The main pivot of a scissor jack runs through two frame plates, and each plate needs more bearing length round its hole.

1. The frame plate is 15 mm thick, of weldable high-strength steel, with a 32 mm hole.
2. The pivot pin is 31.9 mm in diameter. It ends 5.5 mm outside the plate's outer face, where a washer 46 mm across closes it and must have a flat face to run against.
3. The nearest edge of the plate is 41 mm from the hole's centre.
4. Each side carries up to 61 kN across the pin, while the joint turns slowly.
5. The piece becomes a permanent part of the plate and is painted with it.
6. Two to a jack: 3,000 a year.

A flat ring does this. I cut it by laser from 5 mm S355, which welds readily to the plate, and bore its hole to the same 32 mm. At 5 mm it stops 0.5 mm short of the pin's end, so the washer clamps on the pin and leaves the joint free.

The bearing length grows from 15 to 20 mm, and the pressure falls from 61 kN / (15 × 31.9 mm) = 127 MPa to 96 MPa.

The outside is 58 mm. That gives the 46 mm washer a full face to run on, with 6 mm to spare all round, and leaves 12 mm to the plate's nearest edge for the fillet weld.

CAD program (CadQuery, mm):

```python
"""Pivot boss."""

import cadquery as cq

BOSS_D = 58
BOSS_T = 5
CENTRE_EYE_D = 32

result = (
    cq.Workplane("XY")
    .circle(BOSS_D / 2)
    .circle(CENTRE_EYE_D / 2)
    .extrude(BOSS_T)
)
```
